- Keeps a small electric motor pressed into its seat and takes the pull off its soldered leads.
- Datum: centre of the motor's rear face; distances forward along its axis.
- Rear face: boss 6.1 diameter, 1.6 high, at the centre; solder tabs 3 long at 6.6 to either side.
- Two hooks on the seat's flats, 8.85 from the axis: catch faces 20.3 forward, 3 wide, 3.2 long, standing out 0.8. A ledge lies 2.5 beyond each catch face.
- Two leads, 1.5 diameter, leave the tabs square to the motor's flats.
- Another motor's tabs lie 4.4 behind these.
- Fitted by hand and removable for repair; knocks and vibration, indoors.
- 12,000 a year.

A part that must snap on by hand, keep pulling and come off again wants a rubbery plastic. I use TPU, injection moulded as a U 9 mm wide and 1 mm thick, which passes between the solder tabs.

The legs are moulded 0.4 mm short of the hooks. Stretched over them, the strap works at 0.4/20.3, about 2%, and so presses the motor home whatever the small scatter in its length. Each leg has a window of 3.6 × 3.8 mm for its hook. The 2.2 mm bar beyond the window fits between catch face and ledge.

A 6.4 mm hole in the bridge clears the motor's boss, so the bridge lies flat on the end cap and adds little length toward the other motor.

One leg widens into a bar with two eyes, in line with the tabs. Their 1.2 mm holes grip the 1.5 mm leads, so a tug ends in the strap and not in the solder, provided that each lead is soldered with about 2 mm of slack between tab and eye. A lead drawn straight there is far stiffer than the TPU, and would pass the tug on to the solder.

The part in FreeCAD (millimetres):

```python
"""Motor strap. Its bridge lies on z = 0, behind the motor's end cap, and meets the motor's rear face at z = 1; the legs rise to the hooks, and one carries the leads' eyes."""

import FreeCAD as App
import Part
from FreeCAD import Vector

EDGE = 0.3  # each window is twice this wider and longer than its hook
SEAT_WALL = 1.2
SEAT_PLAY = 0.1
HOOK_W = 3
HOOK_L = 3.2
HOOK_Z = 4.7  # catch face, from the motor's front
STRAP_W, STRAP_T, STRAP_R, STRAP_BAR = 9, 1, 1, 2.2
STRAP_HOLE = 6.4  # passes the end cap's boss
STRAP_STRETCH = 0.4  # moulded this much short, so that it presses the motor home; unstretched, its bridge would lie this far inside the end cap
RELIEF_D, RELIEF_BAR = 1.2, 4  # two eyes grip the leads and take their pull off the solder tabs
MOTOR_AF = 15.1
MOTOR_CAN, MOTOR_CAP = 20, 5
TERMINAL_Y = 6.6  # the plus tab lies at +y
TERMINAL = (2, 0.4, 3)
SEAT_X = MOTOR_AF / 2 + SEAT_PLAY + SEAT_WALL  # outer flats of the motor's seat, from the axis

catch = MOTOR_CAN + MOTOR_CAP - HOOK_Z - STRAP_STRETCH


def block(half_width, radius):
    """Block as wide and tall as the strap, on z = 0, with its two lower edges along y rounded."""
    box = Part.makeBox(2 * half_width, STRAP_W, STRAP_T + catch + STRAP_BAR, Vector(-half_width, -STRAP_W / 2, 0))
    edges = [e for e in box.Edges if abs(e.CenterOfMass.y) < 0.01 and e.CenterOfMass.z < 0.01]
    return box.makeFillet(radius, edges)


strap = block(SEAT_X + STRAP_T, STRAP_R + STRAP_T)
strap = strap.cut(block(SEAT_X, STRAP_R).translated(Vector(0, 0, STRAP_T)))
strap = strap.cut(Part.makeCylinder(STRAP_HOLE / 2, 2 * STRAP_T, Vector(0, 0, -STRAP_T)))

window_w = HOOK_W + 2 * EDGE
window_l = HOOK_L + 2 * EDGE
strap = strap.cut(Part.makeBox(4 * SEAT_X, window_w, window_l, Vector(-2 * SEAT_X, -window_w / 2, STRAP_T + catch - window_l)))

relief_z = STRAP_T - STRAP_STRETCH - TERMINAL[2] / 2
relief = Part.makeBox(STRAP_T, 2 * TERMINAL_Y, RELIEF_BAR, Vector(SEAT_X, -TERMINAL_Y, relief_z - RELIEF_BAR / 2))
ends = [Part.makeCylinder(RELIEF_BAR / 2, STRAP_T, Vector(SEAT_X, y, relief_z), Vector(1, 0, 0)) for y in (-TERMINAL_Y, TERMINAL_Y)]
root = Part.makeBox(STRAP_T, STRAP_W, RELIEF_BAR, Vector(SEAT_X, -STRAP_W / 2, relief_z))
relief = relief.multiFuse(ends + [root]).removeSplitter()
for y in (-TERMINAL_Y, TERMINAL_Y):
    relief = relief.cut(Part.makeCylinder(RELIEF_D / 2, 3 * STRAP_T, Vector(SEAT_X - STRAP_T, y, relief_z), Vector(1, 0, 0)))

result = strap.fuse(relief).removeSplitter()
Part.show(result)
```
